- Function: with a twin 20 mm away, it passes an actuator's push into a lift link.
- Datum: centre of the actuator's trunnion.
- Trunnion: 21.7 mm diameter, 28 mm long overall; it rocks a few degrees in the brackets.
- Link: mild steel hollow section 20 mm wide and 30 mm high, running parallel to the push. Its top lies 55 mm below the datum.
- The brackets stand against the link's two sides. Between them, springs up to 19 mm across must stay free.
- Load: the actuator's peak of 2,000 N along the link, either way, shared by the two.
- Yearly need: 1,200. Outdoors, with dust and clippings.

The push acts in the plane of the bracket, so a flat plate on edge is stiff where it matters. I laser-cut it from 4 mm S235 and weld it to the link's side. Two of them with the 20 mm gap make 28 mm, the trunnion's length.

The foot laps the link by 21 mm, enough for welds along its edges. The plate widens from 34 mm at the eye to 44 mm at the foot, as the bending moment grows.

At the link's top it is 41 mm wide. Half of the peak load gives 1,000 N × 55 mm / 1,120 mm³ = 49 MPa.

The hole is 22 mm, 0.3 mm over the trunnion, with 6 mm of steel round it. Bearing pressure is 1,000 / (21.7 × 4) = 12 MPa, low enough for slow rocking without a bush.

CAD program (FreeCAD, mm):

```python
"""Rod bracket, drawn lying flat: y points up from the link, z across it.

The origin is the hole's centre on one face. With that face against the link, the trunnion's centre lies at z = -10.
"""

import FreeCAD as App
import Part
from FreeCAD import Vector
from math import acos, atan2, cos, hypot, radians, sin

PIVOT_Z = 345
LINK_ARM = 82
LINK_ANGLE = 92
ROD_EYE = (-142, 497)
ROD_BRACKET_T = 4
TRUNNION_HOLE = 22

LINK_Z = PIVOT_Z + LINK_ARM * sin(radians(LINK_ANGLE))


def ear(r, foot, drop):
    """An upright lug, round about its eye, on a straight foot so far below."""
    # each side is tangent to the eye's round and to a circle of radius 1 just under the foot's end
    sides = []
    for x, turn in ((foot[0] + 1, -1), (foot[1] - 1, 1)):
        y = -drop - 1
        normal = atan2(y, x) + turn * acos((r - 1) / hypot(x, y))
        top = Vector(r * cos(normal), r * sin(normal), 0)
        bottom = Vector((r + drop * sin(normal)) / cos(normal), -drop, 0)
        sides.append((top, bottom))
    (left_top, left_bottom), (right_top, right_bottom) = sides
    return Part.Face(Part.Wire([
        Part.Arc(right_top, Vector(0, r, 0), left_top).toShape(),
        Part.LineSegment(left_top, left_bottom).toShape(),
        Part.LineSegment(left_bottom, right_bottom).toShape(),
        Part.LineSegment(right_bottom, right_top).toShape(),
    ]))


bracket = ear(17, (-22, 22), ROD_EYE[1] - LINK_Z + 6).extrude(Vector(0, 0, ROD_BRACKET_T))
hole = Part.makeCylinder(TRUNNION_HOLE / 2, ROD_BRACKET_T + 2, Vector(0, 0, -1))
result = bracket.cut(hole)
Part.show(result)
```
